Front half of a two-handed radio handset, which also needs a loop to hang it by. Datum: centre of the lower seam; x right, y up, z forward from the split with the rear half, in mm.

- Section at the seam: 180 x 34 overall, corners 16. A sleeve with a 1.8 wall slides 10 up over the lower end.
- Rear half: five 2.6 screws from behind at (±66, 8), (±66, 50), (0, 82), their tips at z 10, seats at z 4 in recesses 5.6 across. Its battery tray, 65.8 wide, reaches z 7 through the lower wall; at x ±22.8 its two solder tags, each with a lead, reach z 8.5.
- Two sticks pivot at (±48.5, 39, 7) on 3 mm trunnions, 14 either side. Their 12-radius domes show through the face; at ±20° they stop on its inside, z 15.
- Knob 14.5, flange 17, at (0, 38.5); it points right when off, which needs a mark. Lamp 3 at (0, 52).
- Shoulder key 49 x 16, centred (61.5, 66.6), sloping 10.5°; 3 mm pivot at (3.7, 72.8), 1.5° travel.

100,000 a year.

This half is the face that the user sees, so nothing may break through it except the controls and the lamp. The screws come from behind into blind bosses, 5.4 mm across with 2.1 mm pilots, whose tips also locate the rear half.

ABS gives a good surface and takes tapping screws. The wall is 2 mm, with inside corners rounded by 1 mm.

Each stick hangs in two blades, 1.6 mm thick, with half a bearing in their tips. The rear half closes them, so sticks simply drop in. The domes show through 18.6 mm holes, with a 0.9 mm swell in the face round each.

The key's slot, pivot and stop are split between the halves. The stop is a rib under the roof, so a hard press lands on the shell and not on the switch.

The lower end steps in for the sleeve, with a lead-in, and is notched for the battery tray. The loop grows from the middle of the roof. Its crown is 3 mm thick at the split, like the loop's front bar: at 5.5 mm it would sink, and take over seven times as long to cool in the mould as the 2 mm wall, where 3 mm takes just over twice as long. The top of the loop's hole is therefore at y 116.5. The rear half's designer is asked to raise it there too, from y 114, or that crown would sink and a 2.5 mm step be left where the halves meet.

The part in CadQuery (millimetres):

```python
"""Front shell."""

from math import cos, degrees, radians, sin, tan
import cadquery as cq

DRAFT, SHUT_OFF = 0.6, 3.5  # the lean of walls, and of edges where a mould's halves shut on each other


def polar(r, angle, about=(0, 0)):
    return about[0] + r * cos(radians(angle)), about[1] + r * sin(radians(angle))


SET_W, SET_T, SET_EDGE, SET_WALL = 180, 34, 16, 2
ROOT_ROUND = 1  # inside corners
ROOF_Y, ROOF_SLOPE, ROOF_EDGE, LOOP_ROUND = 78, 10.5, 1.2, 6.5
LOOP_Y, LOOP_FOOT, LOOP_TIP, LOOP_BLEND, LOOP_HOLE_Y, LOOP_BAR, LOOP_CROWN = 119.5, 9.3, 6, 8, 92, 3.2, 3
SPIGOT_L = 10
SPIGOT_IN = 2.1
SPIGOT_LEAD = 1.5
BIG_PILOT = 2.1
BIG_BOSS = 5.4
SHELL_SCREWS = [(s * 66, y) for y in (8, 50) for s in (-1, 1)] + [(0, 82)]
SHELL_JOINT_Z = 5
STICK_X = 48.5
STICK_Y = 39
STICKS = [(-STICK_X, STICK_Y), (STICK_X, STICK_Y)]
PIVOT_Z = 7
MOUND_IN, MOUND_R, MOUND_OUT, MOUND_H = 11, 15, 19, 0.9  # a low swell in the face round each stick
TRUNNION_D, SADDLE_X, SADDLE_T, SADDLE_W = 3, 14, 1.6, 8
FACE_IN = SET_T / 2 - SET_WALL
KEY_PUSH = 0.95  # how far the key presses its switch before it stops
KNOB_Y = 38.5
KNOB_D = 14.5
KNOB_PLAY = 0.3
LAMP_Y, OFF_MARK_X = 52, 13.5
KEY_X = 61.5
KEY_L = 49
KEY_W = 16
KEY_FOOT = -4.5
KEY_PIVOT, KEY_PUSHER, KEY_PUSHER_Z = -58, -20.5, -9.5  # the key's pivot, and the foot that presses its switch
ARM_W = 6
KEY_PIN = 3.5
LEDGE_AT, LEDGE_T, LEDGE_H = 14, 1.6, 4
AA_PITCH = 15.2
TRAY_FLOOR = 5
AA_XS = [(k - 1.5) * AA_PITCH for k in range(4)]
TRAY_W = 4 * AA_PITCH + 1


def lean(height, angle=DRAFT):
    return height * tan(radians(angle))


def turned(points):
    """A solid of revolution about z from (radius, height) corners."""
    return cq.Workplane("XZ").polyline(points).close().revolve(360, (0, 0, 0), (0, 1, 0))


def post(d, z0, z1):
    """A drafted round post that is d across at its tip z1; taken away, it is a drafted hole with its floor there."""
    return turned([(0, z0), (d / 2 + lean(abs(z1 - z0)), z0), (d / 2, z1), (0, z1)])


def seat(d, mouth, floor, lead=0.25):
    """A plain bore with a lead-in at its mouth."""
    step = lead if floor > mouth else -lead
    return turned([(0, mouth), (d / 2 + lead, mouth), (d / 2, mouth + step), (d / 2, floor), (0, floor)])


def flared(width, depth, z0, z1, y=0):
    """A drafted block that is width by depth at z0 and widens towards z1."""
    spread = 2 * lean(abs(z1 - z0))
    return (
        cq.Workplane("XY", origin=(0, y, z0))
        .rect(width, depth)
        .workplane(offset=z1 - z0)
        .rect(width + spread, depth + spread)
        .loft(ruled=True)
    )


def copies(body, points):
    """The body repeated at each of the points."""
    return cq.Workplane("XY").pushPoints(points).eachpoint(lambda loc: body.val().moved(loc))


def rim(faces):
    """The edges round a group of faces, without those on the parting."""
    edges = [edge for face in faces for edge in face.Edges()]
    return [
        edge for edge in edges
        if sum(edge.isSame(other) for other in edges) == 1 and abs(edge.Center().z) > 0.1
    ]


def roof(x):
    return ROOF_Y - abs(x) * tan(radians(ROOF_SLOPE))


KEY_PLANE = cq.Plane(
    origin=(KEY_X, roof(KEY_X), 0),
    xDir=(*polar(1, -ROOF_SLOPE), 0),
    normal=(*polar(1, 90 - ROOF_SLOPE), 0),
)
KEY_AXIS_AT = KEY_PLANE.toWorldCoords((KEY_PIVOT, 0, KEY_FOOT))
KEY_TIP = KEY_PLANE.toWorldCoords((KEY_PUSHER, 0, KEY_PUSHER_Z))
KEY_THROW = round(degrees(KEY_PUSH / (KEY_TIP.x - KEY_AXIS_AT.x)), 2)
SADDLES = [(side * STICK_X + k * SADDLE_X, STICK_Y) for side in (-1, 1) for k in (-1, 1)]


def barrel(inset, y0, y1):
    """The handset's rounded section between two heights."""
    return (
        cq.Workplane("XY", origin=(0, y0, 0))
        .box(SET_W - 2 * inset, y1 - y0, SET_T - 2 * inset, centered=(True, False, True))
        .edges("|Y")
        .fillet(SET_EDGE - inset)
    )


def spigot():
    """The sleeve's seat, with a lead-in at its end."""
    return barrel(SPIGOT_IN, -SPIGOT_L - 0.5, 5).faces("<Y").edges().chamfer(SPIGOT_LEAD + 0.5)


def shell_body(inset):
    """Outside of the front shell, or with an inset the room in it."""
    top, wide = LOOP_HOLE_Y - inset if inset else LOOP_Y, SET_W / 2 + 5
    stem = lambda y: LOOP_FOOT + (LOOP_TIP - LOOP_FOOT) * (y - roof(LOOP_FOOT)) / (LOOP_Y - roof(LOOP_FOOT)) - inset
    neck = roof(LOOP_FOOT - inset) - inset
    half = [(wide, inset), (wide, roof(wide) - inset), (stem(neck), neck), (stem(top), top)]
    outline = (
        cq.Sketch()
        .polygon([*half, *[(-x, y) for x, y in half[::-1]], half[0]])
        .vertices(">>Y[-2]")
        .fillet(LOOP_BLEND + inset)
    )
    body = (
        cq.Workplane("XY")
        .placeSketch(outline)
        .extrude(SET_T / 2 + 1, taper=DRAFT)
        .intersect(barrel(inset, -1, top + 1))
    )
    slab = (
        cq.Workplane("XY", origin=(0, inset + (8 - SPIGOT_L) / 2, 0))
        .rect(2 * wide, SPIGOT_L + 8)
        .extrude(SET_T, taper=DRAFT)
    )
    return body.union(slab.intersect(barrel(SPIGOT_IN + inset, -SPIGOT_L - 1, 5) if inset else spigot()))


def shell_room():
    """The room in the shell, rounded where roof, neck, shoulder and end wall meet its face."""
    room = shell_body(SET_WALL)
    walls = [
        face for face in room.faces().vals()
        if abs(face.normalAt().y) > 0.05 and abs(face.normalAt().z) < 0.1
    ]
    return room.newObject(rim(walls)).fillet(ROOT_ROUND)


def loop_hole():
    head = SET_T / 2 - LOOP_BAR + 0.2
    draft = lean(SET_T / 2 - LOOP_BAR, SHUT_OFF)
    return (
        cq.Workplane("YZ")
        .polyline([
            (LOOP_HOLE_Y, 0),
            (LOOP_Y - LOOP_CROWN, 0),
            (LOOP_Y - LOOP_CROWN - draft, head),
            (LOOP_HOLE_Y + draft, head),
        ])
        .close()
        .extrude(LOOP_FOOT + 3, both=True)
        .faces(">Z")
        .edges("|X")
        .fillet(4)
    )


def key_opening():
    return (
        cq.Workplane(KEY_PLANE)
        .workplane(offset=-SET_WALL - 1)
        .slot2D(KEY_L + 0.6, KEY_W + 0.6)
        .extrude(SET_WALL + 3)
    )


def key_ledge():
    """A rib under the roof, notched for the key, which stops on it: it takes the finger's force off the switch and the arm."""
    floor = KEY_FOOT - (LEDGE_AT + LEDGE_T / 2 - KEY_PIVOT) * tan(radians(KEY_THROW)) - 0.02
    foot, height = floor - LEDGE_H, LEDGE_H - floor - SET_WALL + 0.6
    notch_z = KEY_W / 2 + 0.3
    return (
        flared(LEDGE_T, height, 0, FACE_IN + 0.2, y=foot + height / 2)
        .cut(flared(2 * LEDGE_T, -floor, notch_z, notch_z - KEY_W, y=floor / 2))
        .rotate((0, 0, 0), (0, 0, 1), -ROOF_SLOPE)
        .translate(KEY_PLANE.toWorldCoords((LEDGE_AT, 0, 0)))
    )


def bare_shell():
    """Wall, loop, key opening, and the key's bearing and stop."""
    shell = shell_body(0).faces(">Y").edges(">Z").fillet(LOOP_ROUND)
    flanks = [
        face for face in shell.faces().vals()
        if face.Center().y > roof(SET_W / 2) and abs(face.Center().x) > 1 and abs(face.normalAt().z) < 0.1
    ]
    key_axis = [(KEY_AXIS_AT.x, KEY_AXIS_AT.y)]
    return (
        shell.newObject(rim(flanks))
        .fillet(ROOF_EDGE)
        .cut(shell_room())
        .cut(loop_hole())
        .union(copies(post(5.8, FACE_IN + 0.2, ARM_W / 2 + 0.15), key_axis))
        .cut(copies(post(TRUNNION_D + 0.1, ARM_W / 2, ARM_W / 2 + KEY_PIN + 5), key_axis))
        .cut(copies(seat(TRUNNION_D, ARM_W / 2 + 0.15, ARM_W / 2 + 1, 0.55), key_axis))
        .union(key_ledge())
        .cut(key_opening())
    )


def saddle():
    """A blade from the shell's inside to the sticks' pivot, with half a bearing in its tip."""
    bearing = cq.Workplane("YZ", origin=(0, 0, PIVOT_Z)).circle(TRUNNION_D / 2 + 0.1).extrude(2.5, both=True)
    return flared(SADDLE_T, SADDLE_W, PIVOT_Z, FACE_IN).cut(bearing)


def tray_notch():
    """Room in the front shell's lower wall for the battery tray and its two leads."""
    leads = (
        cq.Workplane("XY", origin=(0, 0, TRAY_FLOOR + SET_WALL))
        .pushPoints([(x, -SPIGOT_L) for x in (AA_XS[0], AA_XS[-1])])
        .rect(4.2, 6)
        .extrude(3, taper=SHUT_OFF)
    )
    return (
        cq.Workplane("XY", origin=(0, -SPIGOT_L, 0))
        .rect(TRAY_W + 2 * SET_WALL + 1.6, 7)
        .extrude(TRAY_FLOOR + SET_WALL + 0.3, taper=SHUT_OFF)
        .union(leads)
    )


def mound():
    face = SET_T / 2
    return (
        cq.Workplane("XZ")
        .moveTo(MOUND_IN, face)
        .spline(
            [(MOUND_R, face + MOUND_H), (MOUND_OUT, face)],
            tangents=[(1, 0.08), (1, -0.08)],
            includeCurrent=True,
        )
        .close()
        .revolve(360, (0, 0, 0), (0, 1, 0))
    )


face_holes = (
    cq.Workplane("XY", origin=(0, 0, FACE_IN))
    .pushPoints(STICKS)
    .circle(9.3)
    .moveTo(0, KNOB_Y)
    .circle(KNOB_D / 2 + KNOB_PLAY)
    .moveTo(0, LAMP_Y)
    .circle(1.6)
    .extrude(SET_WALL)
)
off_mark = turned([(0.6, SET_T / 2), (1.3, SET_T / 2), (1.3, SET_T / 2 - 0.3), (0.6, SET_T / 2 - 0.3)])

shell = (
    bare_shell()
    .cut(tray_notch())
    .union(copies(post(BIG_BOSS, FACE_IN, SHELL_JOINT_Z - 1), SHELL_SCREWS))
    .cut(copies(post(BIG_PILOT, SHELL_JOINT_Z - 1, FACE_IN - 1), SHELL_SCREWS))
    .union(copies(saddle(), SADDLES))
    .union(copies(mound(), STICKS))
    .cut(face_holes)
    .cut(seat(3, FACE_IN, FACE_IN + 1, 0.8).translate((0, LAMP_Y, 0)))
    .cut(off_mark.translate((OFF_MARK_X, KNOB_Y, 0)))
)

result = shell
```
